- Presses 25 wafers into grooves at the back of their box when the door closes.
- Datum: centre of the door's outer face. Wafers are 300 mm across, 128 g, 10 apart and centred; once seated, their axis is 168.8 behind the face. Before that they lie 2.1 lower.
- Each wafer must stay seated at 2.5 g, so it needs more than 3.1 N, even at mid-height where the door gives way by 1.2 mm.
- Only the wafer's edge may be touched. The door may be fitted either way up.
- Door side: ribs end 10 behind the face. Plain posts, 5 across, reach from 8 to 14 behind it, at mid-height and 70 above and below. At top and bottom, 137 from the middle, a skirt has a window 13 wide, 24 to 27 behind the face.
- Changed by hand between trips; washed at 70 °C; 100,000 a year.

Wafers differ a little in place, so each gets its own springs: two fingers from a central spine, touching it 48.5 mm either side of the middle. They slope with the wafer's edge, so the push bends them squarely.

A finger is 7.5 mm wide and tapers from 3.5 to 2.2 mm, which makes a pair about 2.7 N/mm. They are moulded 2.7 mm too close to the wafers. Where the door gives way by 1.2 mm, 1.5 x 2.7 = 4 N is left, or 3.2 g. At the full 2.7 mm the root sees only about 12 MPa, which polycarbonate can bear for a long journey.

The tips widen to 8.8 mm and carry a V groove with 50° flanks, which catches the edge 2.1 mm low and centres it. Top and bottom are alike, so the door may be turned.

The spine is 16 mm wide and presses on the three posts. A barbed clip at each end snaps into the skirt and releases by hand.

CAD program (CadQuery, mm):

```python
"""Door cushion. A spine with two V-tipped spring fingers for each wafer, drawn unloaded, and a clip at each end. z = 0 on the door's face."""

from math import radians, sqrt, tan
import cadquery as cq

DOOR_W = 365
DOOR_H = 307
FACE = 166
WAFER_R, SLOTS, PITCH = 150, 25, 10
SEAT, FLANK, APEX = 2.8, 50, 0.2  # the door pushes the wafers so far behind their axis; flanks from a wafer's plane; apex beyond its round edge
RIB_DRAFT = 0.55
PLAY, WIDE_PLAY, GRIP = 0.25, 0.4, 0.1  # running fit, fit of features far apart, and interference of a tight post
POST_D, POST_L, BOSS_D = 5, 6, 9  # plain posts and the sockets that press on them
FINGER_X, FINGER_W, FINGER_T, TIP, PRELOAD = 48.5, 7.5, (3.5, 2.2), (6, 8.8), 2.7  # with the door's bow, 4 N on a wafer
SPINE_W = 16
CUSHION_Z = -10
CLIP_Z = -27
CUSHION_POSTS = [(0, y) for y in (0, -70, 70)]
SKIRT_IN = -16.5
HOOK_W = 12


def sockets(places, level, grip=GRIP):
    """Bores whose flats press on the posts: three in the first, and in the others two that lie along the line to it, in y, so that the pitch may differ."""
    plane = cq.Workplane("XY", origin=(0, 0, level))
    bores = plane.pushPoints(places).circle(POST_D / 2 + WIDE_PLAY).extrude(POST_L + PLAY, taper=RIB_DRAFT)
    flats = (
        plane.pushPoints(places[:1]).polygon(3, 2 * (POST_D - grip)).extrude(POST_L + PLAY)
        .union(plane.pushPoints(places[1:]).rect(POST_D - grip, BOSS_D).extrude(POST_L + PLAY))
    )
    return bores.intersect(flats)


def finger_apex(x):
    """The bottom of a free finger's V, PRELOAD short of where a seated wafer's edge puts it."""
    return sqrt(WAFER_R**2 - x**2) - SEAT - FACE + APEX - PRELOAD


def finger_line():
    """The underside of a finger's stem, from the spine to the end of its tip."""
    return [*[(SPINE_W / 2 + x, CUSHION_Z - FINGER_T[0]) for x in (-1, 1)], *[(x, finger_apex(x) + 1.5) for x in (FINGER_X - TIP[0] / 2, FINGER_X + TIP[0] / 2)]]


line, skirt, end = finger_line(), DOOR_H / 2 + SKIRT_IN, SLOTS * PITCH / 2 + 6
(x0, z0), (x1, z1) = line[2:]
depth = (TIP[1] - 1) / 2 / tan(radians(FLANK))
back = [(x1, z1 + FINGER_T[1]), (x0, z0 + FINGER_T[1])]

# tip, with drafted sides
top, bottom = back[1][1], back[1][1] - 2 * TIP[0]
half_top = TIP[1] / 2
half_bottom = half_top - 2 * TIP[0] * tan(radians(RIB_DRAFT))
drafted = (
    cq.Workplane("YZ")
    .polyline([(-half_top, top), (half_top, top), (half_bottom, bottom), (-half_bottom, bottom)])
    .close()
    .extrude(DOOR_W / 2, both=True)
)
tip = (
    cq.Workplane("XZ")
    .polyline([*back, (x0 + 0.2, finger_apex(x0) - depth), (x1 - 0.2, finger_apex(x1) - depth)])
    .close()
    .extrude(PITCH, both=True)
    .intersect(drafted)
)

stem = (
    cq.Workplane("XZ")
    .polyline([*line[:2], (x0 + 1, z0 - 0.3), (x0 + 1, z0 + 1), back[1], (line[1][0] + 1, CUSHION_Z), (line[0][0], CUSHION_Z)])
    .close()
    .extrude(FINGER_W / 2, both=True)
)

# V along the slope of the tip
run = cq.Vector(x1 - x0, 0, z1 - z0)
v_apex = finger_apex(x0)
v_base = v_apex - PITCH / 2 / tan(radians(FLANK))
v_wire = cq.Wire.makePolygon(
    [cq.Vector(x0, y, z) - run for y, z in ((0, v_apex), (PITCH / 2, v_base), (-PITCH / 2, v_base))],
    close=True,
)
groove = cq.Workplane(obj=cq.Solid.extrudeLinear(v_wire, [], run * 3))

finger = tip.union(stem).cut(groove)
pair = finger.union(finger.mirror("YZ"))
fingers = (
    cq.Workplane("XY")
    .rarray(1, PITCH, 1, SLOTS)
    .eachpoint(lambda loc: pair.val().moved(loc))
)

hook = (
    cq.Workplane("YZ")
    .polyline([
        (end - 1, CUSHION_Z), (end + 0.6, CUSHION_Z), (skirt - 0.7, CLIP_Z + 3), (skirt + 0.9, CLIP_Z + 0.7), (skirt + 0.9, CLIP_Z + 0.15), (skirt - 0.4, CLIP_Z + 0.15),
        (skirt - 0.5, CLIP_Z - 4), (skirt - 1.9, CLIP_Z - 4), (skirt - 2.1, CLIP_Z + 2.5), (end - 1, CUSHION_Z - 1),
    ])
    .close()
    .extrude(HOOK_W / 2, both=True)
)

cushion = (
    cq.Workplane("XY", origin=(0, 0, CUSHION_Z - FINGER_T[0]))
    .rect(SPINE_W, 2 * end)
    .extrude(FINGER_T[0])
    .edges("|Z")
    .fillet(2)
    .union(hook)
    .union(hook.mirror("XZ"))
    .union(fingers)
    .cut(sockets(CUSHION_POSTS, CUSHION_Z - FINGER_T[0]))
)

result = cushion
```
